- Vacuum box of a carton gripper; 300 a year. Datum: the middle of the box, x lengthways, z up.
- Below: 40 suction cups on G1/8 nipples with 6 mm of thread, 8 along x at 41 mm and 5 along y at 44 mm.
- Inside: two ejectors, 18.9 mm thick, along x at y = ±87, reaching from end plate to end plate.
- Ends, at x = ±154: sealed plates, each with M4 screws at (y, z) = (±66, ±12) and (±102, ±16).
- Above: M5 screws at (±45, ±66), entering 8 mm, and a vacuum switch with 6 mm of G1/8 thread at (110, 0).
- Holds 20 kg; up to full vacuum inside.
- Room: 340 x 240 x 60 mm.

The box needs long closed chambers with the same section from end to end. Milling them from solid would need a separate lid and another seal. An extruded 6063-T6 profile gives them in one piece, sawn to 308 mm.

The profile is 220 x 46 mm. Two 10 mm webs at y = ±66 split it into three chambers. They stand under the M5 screws, take the inner end screws and carry the load from roof to floor. The outer chambers house the ejectors.

Metal goes where threads are. The floor is 6 mm, the nipples' full thread length; a rib under the roof makes 6 mm for the switch; the outer corners are filled for the end screws. Elsewhere the roof is 3 mm. Full vacuum over the 122 mm between webs stresses it to about 80 MPa, which the alloy bears.

A shallow slot runs along each side. All holes are drilled and tapped in a jig.

The part in CadQuery (millimetres):

```python
"""Gripper body."""

import cadquery as cq

SCREW = {3: (3.4, 0.5), 4: (4.5, 0.7), 5: (5.5, 0.8), 6: (6.6, 1), 8: (9, 1.25), 10: (11, 1.5), 12: (13.5, 1.75), 16: (17.5, 2)}  # clearance hole, pitch
TOP_SCREW_X = 45
GRIP_L, GRIP_W, GRIP_H, GRIP_ROOF, GRIP_FLOOR, GRIP_SIDE, WEB_Y, WEB_T = 308, 220, 46, 3, 6, 4.5, 66, 10
RIB_W, RIB_H, SLOT_DEPTH = 18, 6, 2  # the rib under the roof takes the vacuum switch's thread
END_SCREW_Z = 12
CUP_GRID, CUP_PITCH, G18, SWITCH_X = (8, 5), (41, 44), (9.73, 0.907), 110  # G1/8: diameter, pitch
CORNER_SCREW, CORNER_LAND = (102, 16), 4.5
END_SCREWS = [(i * y, j * z) for y, z in ((WEB_Y, END_SCREW_Z), CORNER_SCREW) for i in (-1, 1) for j in (-1, 1)]
TOP_SCREWS = [(i * TOP_SCREW_X, j * WEB_Y) for i in (-1, 1) for j in (-1, 1)]


def pilot_depth(m, depth):
    return depth + 3 * SCREW[m][1]


def blind_threads(body, face, m, depth, spots):
    return (
        body.faces(face)
        .workplane(origin=(0, 0, 0))
        .pushPoints(spots)
        .cboreHole(m - SCREW[m][1], m, depth, pilot_depth(m, depth))
    )


def gripper_profile():
    """The workplane of the profile in (y, z), at the -x end."""
    return cq.Workplane("YZ", origin=(-GRIP_L / 2, 0, 0))


def gripper_outline():
    """The full block, with a slot along each side; its middle is the origin."""
    slots = gripper_profile().pushPoints([(-GRIP_W / 2, 1), (GRIP_W / 2, 1)]).rect(2 * SLOT_DEPTH, 6).extrude(GRIP_L)
    return cq.Workplane().box(GRIP_L, GRIP_W, GRIP_H).edges("|X").fillet(1.5).cut(slots)


def gripper_chambers():
    low, top, walls = GRIP_FLOOR - GRIP_H / 2, GRIP_H / 2 - GRIP_ROOF, (GRIP_W / 2 - GRIP_SIDE, WEB_Y + WEB_T / 2, WEB_Y - WEB_T / 2)
    y, z = (size - CORNER_LAND for size in CORNER_SCREW)
    outer = (
        gripper_profile()
        .polyline([(walls[1], low), (y, low), (y, -z), (walls[0], -z), (walls[0], z), (y, z), (y, top), (walls[1], top)])
        .close()
        .extrude(GRIP_L)
        .edges("|X")
        .fillet(2)
    )
    rib = gripper_profile().center(0, top).rect(RIB_W, 2 * (RIB_H - GRIP_ROOF)).extrude(GRIP_L)
    middle = (
        gripper_profile()
        .center(0, (low + top) / 2)
        .rect(2 * walls[2], top - low)
        .extrude(GRIP_L)
        .edges("|X")
        .fillet(2)
        .cut(rib)
        .edges("|X")
        .filter(lambda e: abs(e.Center().y) < RIB_W)
        .fillet(1)
    )
    return [outer, middle, outer.mirror("XZ")]


body = gripper_outline()
for chamber in gripper_chambers():
    body = body.cut(chamber)

body = body.faces("<Z").workplane(origin=(0, 0, 0)).rarray(*CUP_PITCH, *CUP_GRID).hole(G18[0], GRIP_FLOOR + 0.5)
body = body.faces(">Z").workplane(origin=(0, 0, 0)).pushPoints([(SWITCH_X, 0)]).hole(G18[0], RIB_H + 0.5)
body = blind_threads(body, ">Z", 5, 12, TOP_SCREWS)
for end in ("<X", ">X"):
    body = blind_threads(body, end, 4, 12, END_SCREWS)

result = body
```
